The feed setting on our feeder controller needs a scale from 0 to 10 that can be read to a quarter of a division. It goes on the flat, painted top of an aluminium lid.

Take the control shaft's axis as datum, seen from above. Free surface runs from x −38 to 38 and from y −41 to 78 mm. The shaft's fixing nut has a washer 11.6 mm across, which must bear on the lid itself.

A knob with a skirt 20.2 mm across turns over the scale, its underside 1 mm above the lid; its pointer reaches a radius of 12 mm. Zero lies at 60° anticlockwise from +x, and 10 lies 300° clockwise from zero. The operator stands on the +y side, wears oily gloves and wipes the lid often. We need 3,000 a year.

Printed marks on the surface would be exposed to every wipe, so the ticks are engraved 0.3 mm into white polyester film and filled with black ink. The film is 0.5 mm thick: that leaves 0.2 mm under the ticks and 0.5 mm of air below the knob. It is self-adhesive, and the same laser cuts the hole and outline, so no die is needed.

Quarter divisions over 300° make 41 ticks, 7.5° apart. The eleven main ones are 6 mm long and 0.45 mm wide; the others are 4 mm and 0.3 mm. All start at a radius of 11 mm, just outside the skirt, so the pointer overlaps them by 1 mm.

The main ticks are all alike, so without numerals the operator can't tell 6 from 7 except by counting. The figures 0 to 10 therefore stand at the main ticks, 4 mm high and centred at a radius of 22 mm, 5 mm beyond the ticks' ends. They are upright as seen from the +y side, and engraved and filled like the ticks.

The 13 mm hole clears the washer by 0.7 mm all round and stays hidden under the skirt. The outline is 70.5 x 94 mm, with 4 mm corner radii so that no sharp corner lifts.

The part in CadQuery (millimetres):

```python
"""Dial label."""

import cadquery as cq

LABEL_W, LABEL_L, LABEL_Y, LABEL_R = 70.5, 94, -24, 4
LABEL_HOLE_D = 13  # clears the potentiometer's nut, which bears on the lid
LABEL_T, TICK_DEPTH = 0.5, 0.3  # a foil thick enough to engrave
DIAL_Y = -36.5
DIAL_ZERO = 60
DIAL_SWEEP = 300
TICKS, TICKS_A_STEP, TICK_FROM = 41, 4, 11
LONG_TICK, SHORT_TICK = (6, 0.45), (4, 0.3)  # length, width
FIGURE_AT, FIGURE_SIZE = 22, 5.6  # radius to the middle; a font size of 5.6 gives figures 4 high


def dial_ticks():
    """Angle, length and width of each tick, clockwise from 0 to 10."""
    return [(DIAL_ZERO - k * DIAL_SWEEP / (TICKS - 1), *(SHORT_TICK if k % TICKS_A_STEP else LONG_TICK)) for k in range(TICKS)]


label = (
    cq.Workplane("XY")
    .center(0, LABEL_Y - DIAL_Y)
    .rect(LABEL_W, LABEL_L)
    .extrude(LABEL_T)
    .edges("|Z")
    .fillet(LABEL_R)
    .faces(">Z")
    .workplane(origin=(0, 0, LABEL_T))
    .hole(LABEL_HOLE_D)
)

ticks = label.faces(">Z").workplane(origin=(0, 0, LABEL_T))
for angle, length, width in dial_ticks():
    ticks = ticks.polarArray(TICK_FROM + length / 2, angle, 360, 1).rect(length, width)

result = ticks.cutBlind(-TICK_DEPTH)
for figure, (angle, *_) in enumerate(dial_ticks()[::TICKS_A_STEP]):
    result = result.cut(
        cq.Workplane("XY", origin=(0, 0, LABEL_T - TICK_DEPTH))
        .transformed(rotate=(0, 0, angle))
        .transformed(rotate=(0, 0, 180 - angle), offset=(FIGURE_AT, 0, 0))  # upright for the operator on the +y side
        .text(str(figure), FIGURE_SIZE, TICK_DEPTH)
    )
```
